An oil damper stops a contactor's linkage at the end of each opening, taking about 26 J in 8 mm, and this part holds it between two steel side frames. The damper stands upright, has an M20 x 1.5 thread along 68 mm of its body, must be adjustable in height, and is locked by a 10 mm nut below. From the damper's axis, the frames' inner faces lie 22 mm to front and rear. Each frame is 7.9 mm thick and has two 6.6 mm holes, one 12 mm left and 7 mm up, the other 12 mm right and 7 mm down from the part's mid-height. 500 a year, for 10,000 operations each.

Stopping 26 J in 8 mm means a mean force of 3.3 kN, passed from one thread to four screws: about 0.8 kN each.

A solid block of S235, 40 x 44 x 28 mm, fills the gap between the frames and so also ties them together. It is milled, drilled and tapped, then tumbled and zinc plated; nothing about it calls for a casting.

The M20 x 1.5 thread runs through all 28 mm. Turning the damper in it sets the height, and the nut locks against the underside.

Each side has two M6 threads, 10 mm deep in holes drilled to 13 mm. In line with the damper there are only 12 mm of steel beside its bore, so drills would break through. At 12 mm to either side they pass clear of it. Their heights follow the frames' holes.

The part in FreeCAD (millimetres):

```python
"""Damper block."""

import FreeCAD as App
import Part
from FreeCAD import Vector

COARSE = {3: 0.5, 4: 0.7, 5: 0.8, 6: 1, 8: 1.25, 10: 1.5, 12: 1.75, 16: 2}
CHEEK_Y = 22
DAMPER_D = 20
DAMPER_BLOCK_W = 40
DAMPER_BLOCK_L = 28
DAMPER_TAP = 10
DAMPER_SCREWS = [(s * 12, -s * 7) for s in (-1, 1)]
DOWN = Vector(0, 0, -1)


def at(point, way):
    """A place whose z axis points that way."""
    return App.Placement(Vector(*point), App.Rotation(Vector(0, 0, 1), Vector(*way)))


def tapped(d, depth, spare=3):
    """The room of a blind tapped hole that runs down from z = 0, drilled so many pitches deeper."""
    core, drilled = (d - COARSE[d]) / 2, depth + spare * COARSE[d]
    thread = Part.makeCylinder(d / 2, depth, Vector(0, 0, 0), DOWN)
    drill = Part.makeCylinder(core, drilled - depth, Vector(0, 0, -depth), DOWN)
    tip = Part.makeCone(core, 0, 0.6 * core, Vector(0, 0, -drilled), DOWN)
    return thread.fuse(drill).fuse(tip).removeSplitter()


hole = tapped(6, DAMPER_TAP)
block = Part.makeBox(
    DAMPER_BLOCK_W, 2 * CHEEK_Y, DAMPER_BLOCK_L,
    Vector(-DAMPER_BLOCK_W / 2, -CHEEK_Y, -DAMPER_BLOCK_L / 2),
)
block = block.cut(Part.makeCylinder(DAMPER_D / 2, DAMPER_BLOCK_L + 2, Vector(0, 0, -DAMPER_BLOCK_L / 2 - 1)))
for s in (-1, 1):
    for x, z in DAMPER_SCREWS:
        block = block.cut(hole.transformed(at((x, s * CHEEK_Y, z), (0, s, 0)).toMatrix()))

result = block
Part.show(result)
```
